House a BeagleBone Black on the aluminium deck of a walking robot, open above for a screwed lid. From the middle of the board's near edge, y along its 86.4 mm, the board is 54.6 mm wide with holes at (±24.1, 14.6) and (±20.95, 80.6). A 56 mm wide board stacks above it, its top 14.2 mm over the lower board's underside. The network socket, at x = -2.2, stands 2.7 mm past the near edge; the power jack is at x = 17.6, and a mini USB plug 8.5 mm high enters below the board at x = -16.6. USB and a memory card face the far end at x = 10.8 and -9. The deck offers M3 threads at (±24, 29) and (±12, 81), and has 1.65 mm screw heads at (±30, 17) and (±30, 89). A USB hub begins at y = 109, and fingers must reach the card. 300 a year.

With 300 a year and openings in two walls, a mould with side cores isn't worth its price, so the tub is sintered PA12 with 2.2 mm walls and a 2 mm floor.

- **Under it.** Four feet 1.8 mm high surround the deck screws and lift the floor over the 1.65 mm heads.
- **Board height.** Bosses hold the board 8 mm up. The mini USB plug then just clears the sill of its 12 x 12.4 mm window. The 25 mm tub covers the upper board and its screws.
- **Getting the board in.** The network socket reaches into the near wall. The inside is 91.1 mm long, so the board goes down set back and then slides forward into the windows.
- **The card.** The far wall stands 17 mm from the hub, and a scoop 19 mm wide and 5 mm deep lets a fingertip reach the card.

Bosses and corner lugs are bored for metal inserts, since threads in nylon would wear with repeated opening. Two small notches in the rim let a blade lift the lid.

The model, in build123d:

```python
"""Computer case. The computer's tub; z = 0 is the underside of its floor, and the feet reach 1.8 below that.
The board's near edge, from which the brief measures y, lies at y = -53 here."""

from build123d import *

CASE_W, CASE_NEAR, CASE_FAR, CASE_WALL, CASE_H = 62, -56.5, 39, 2.2, 25
CASE_FEET = 1.8
CASE_FLOOR = 2
LUG_X, LUG_R, LUG_L, LUG_BLEND = 32.3, 4, 7, 6
CASE_MID, CASE_L = (CASE_NEAR + CASE_FAR) / 2, CASE_FAR - CASE_NEAR
LID_SCREWS = [(i * LUG_X, y) for i in (-1, 1) for y in (CASE_NEAR + LUG_R, CASE_FAR - LUG_R)]
CASE_SCREWS = [(i * x, y) for i in (-1, 1) for x, y in ((24, -24), (12, 28))]
BOARD_T = 1.6
CPU_NEAR = -53
CPU_RISE = 8
CPU_HOLES = [(i * x, CPU_NEAR + y) for i in (-1, 1) for x, y in ((24.1, 14.6), (20.95, 80.6))]
RJ45_X = -2.2
RJ45 = (16, 21.3, 13.5)
JACK_X, MINI_USB_X, HOST_X, HOST_Z = 17.6, -16.6, 10.8, 3.8
MINI_USB_WINDOW, MINI_USB_SILL = (12, 12.4), 1.5  # takes a mini B plug's overmould of 10.6 x 8.5
JACK_WINDOW, JACK_WINDOW_X = (13, 11.8), JACK_X - 0.7  # the power lamp shines out beside the jack
PRY_X, PRY_NOTCH = 21, (2.5, 1, 1.2)  # two notches in the seam take a blade that lifts the lid
CARD_X = -9
CARD_SCOOP = (19, 5, 20)  # a fingertip's way to the card
HIGH = (Align.CENTER, Align.CENTER, Align.MAX)


def rounded(corners):
    """A face through corners (x, y) or (x, y, radius)."""
    with BuildSketch(mode=Mode.PRIVATE) as outline:
        with BuildLine():
            Polyline(*[c[:2] for c in corners], close=True)
        make_face()
        for x, y, r in (c for c in corners if len(c) == 3):
            fillet(outline.vertices().sort_by_distance((x, y, 0))[0], r)
    face = outline.face()
    return face if face.normal_at().Z > 0 else -face


def case_outline():
    """A lug at each corner, blended into the side."""
    side, lug, end = CASE_W / 2, LUG_X + LUG_R, CASE_L / 2
    quarter = rounded([(0, 0), (side, 0), (side, end - LUG_L - LUG_BLEND, LUG_R), (lug, end - LUG_L, LUG_R), (lug, end, LUG_R), (0, end)])
    with BuildSketch(mode=Mode.PRIVATE) as outline:
        add(quarter)
        mirror(about=Plane.XZ)
        mirror(about=Plane.YZ)
    return Pos(0, CASE_MID) * outline.sketch


CASE_ROOM = (CASE_W - 2 * CASE_WALL, CASE_L - 2 * CASE_WALL)

outline, board = case_outline(), CPU_RISE + BOARD_T
with BuildPart() as case:
    with BuildSketch():
        add(outline)
    extrude(amount=CASE_H)
    chamfer(case.faces().sort_by(Axis.Z)[0].edges(), 0.5)
    with BuildSketch(Plane.XY.offset(CASE_FLOOR)):
        with Locations((0, CASE_MID)):
            RectangleRounded(*CASE_ROOM, 4)
    extrude(amount=CASE_H, mode=Mode.SUBTRACT)
    with Locations(*CASE_SCREWS):  # feet
        Cylinder(5, CASE_FEET, align=HIGH)
        Hole(3.6 / 2)
    with Locations(*[(x, y, CPU_RISE) for x, y in CPU_HOLES]):  # bosses for M3 inserts
        Cylinder(4, CPU_RISE - CASE_FLOOR, align=HIGH)
        Hole(4 / 2, CPU_RISE - CASE_FLOOR)
    with Locations(*[(x, y, CASE_H) for x, y in LID_SCREWS]):  # for M2.5 inserts
        Hole(3.5 / 2, 7.5)
    with BuildSketch(Plane.XZ.offset(-CASE_NEAR)):  # RJ45, 5.5 x 2.1 jack and mini USB
        with Locations((RJ45_X, board + RJ45[2] / 2)):
            Rectangle(RJ45[0] + 0.8, RJ45[2] + 0.8)
        with Locations((JACK_WINDOW_X, board + 5.5)):
            RectangleRounded(*JACK_WINDOW, 0.5)
        with Locations((MINI_USB_X, MINI_USB_SILL)):
            Rectangle(*MINI_USB_WINDOW, align=(Align.CENTER, Align.MIN))
    extrude(amount=-CASE_WALL - 0.5, mode=Mode.SUBTRACT)
    with Locations((0, CASE_NEAR, CASE_H)), GridLocations(2 * PRY_X, 0, 2, 1):
        Box(*PRY_NOTCH, align=(Align.CENTER, Align.MIN, Align.MAX), mode=Mode.SUBTRACT)
    with BuildSketch(Plane.XZ.offset(-CASE_FAR)):  # USB host and memory card
        with Locations((HOST_X, board + HOST_Z)):
            RectangleRounded(17, 9, 1)
        with Locations((CARD_X, 0)):
            RectangleRounded(CARD_SCOOP[0], 2 * CARD_SCOOP[2], 4)
    extrude(amount=CARD_SCOOP[1], mode=Mode.SUBTRACT)

result = case.part
```
